- A thigh shell of a walking robot bulges on its inner side over the knee drive. This cover protects the bulge where the legs may brush, and is replaced when scuffed.
- Datum: the drive's axis on the bulge's flat outer face.
- Flat area: 124 mm in diameter, with a lobe above and below that reaches 74 mm from the axis and is 20 mm wide.
- Shell: 2 mm thick. It may be recessed by up to 0.7 mm to seat the cover.
- Fixing points: two M3 threaded inserts in the shell, 67 mm above and below the axis.
- It must come off from outside without removing the shell.
- Load: light knocks and rubbing; no structural load.
- 200 a year.

The cover will be scraped and changed, so it is a flat disc held by two screws. Glue would hold it too, but then a scuffed cover could take paint and shell with it.

The disc is 120 mm across and 2.2 mm thick. It fills the flat area to within 2 mm of its edge. Sunk 0.7 mm into the shell, it stands 1.5 mm proud, and a 1.2 mm chamfer on the disc's rim eases the other leg over it.

The inserts lie outside the disc, so two ears reach out to them. They taper from the disc to an 11 mm round end, 72.5 mm from the axis, which stays inside the lobes. Each has a 3.4 mm hole, enough play for a printed part. Square edges would stand 1.5 mm proud, and the other leg could catch on them, so the ears have the disc's 1.2 mm chamfer too.

I print it in PA12 powder, like any low-volume cover that needs toughness and no mould, and paint it.

The part in CadQuery (millimetres):

```python
"""Knee drive cap. Z points out of the shell; z = 0 is the cap's underside, 0.7 mm below the bulge's outer face."""

import math
import cadquery as cq

CLEARANCE = {2: 2.4, 2.5: 2.9, 3: 3.4, 4: 4.5, 5: 5.5, 6: 6.6, 8: 8.4}

CAP_THICK = 2.2


def make_cap(d):
    """A round cover, its outer rim chamfered."""
    return cq.Workplane("XY").circle(d / 2).extrude(CAP_THICK).faces(">Z").edges().chamfer(1.2)


KNEE_DRIVE_CAP = 120
CAP_EAR = 67
HUB_R, EAR_R = 25, 5.5

# the straight flanks are tangent to the hub and ear circles
lean = math.asin((HUB_R - EAR_R) / CAP_EAR)
hub_x, hub_y = HUB_R * math.cos(lean), HUB_R * math.sin(lean)
ear_x, ear_y = EAR_R * math.cos(lean), CAP_EAR + EAR_R * math.sin(lean)

ears = (
    cq.Workplane("XY")
    .moveTo(hub_x, hub_y)
    .lineTo(ear_x, ear_y)
    .threePointArc((0, CAP_EAR + EAR_R), (-ear_x, ear_y))
    .lineTo(-hub_x, hub_y)
    .threePointArc((-HUB_R, 0), (-hub_x, -hub_y))
    .lineTo(-ear_x, -ear_y)
    .threePointArc((0, -CAP_EAR - EAR_R), (ear_x, -ear_y))
    .lineTo(hub_x, -hub_y)
    .threePointArc((HUB_R, 0), (hub_x, hub_y))
    .close()
    .extrude(CAP_THICK)
    .faces(">Z")
    .edges()
    .chamfer(1.2)  # as on the disc, so that the other leg doesn't catch
)

result = (
    make_cap(KNEE_DRIVE_CAP)
    .union(ears)
    .faces(">Z")
    .workplane(origin=(0, 0, 0))
    .rarray(1, 2 * CAP_EAR, 1, 2)
    .hole(CLEARANCE[3])
)
```
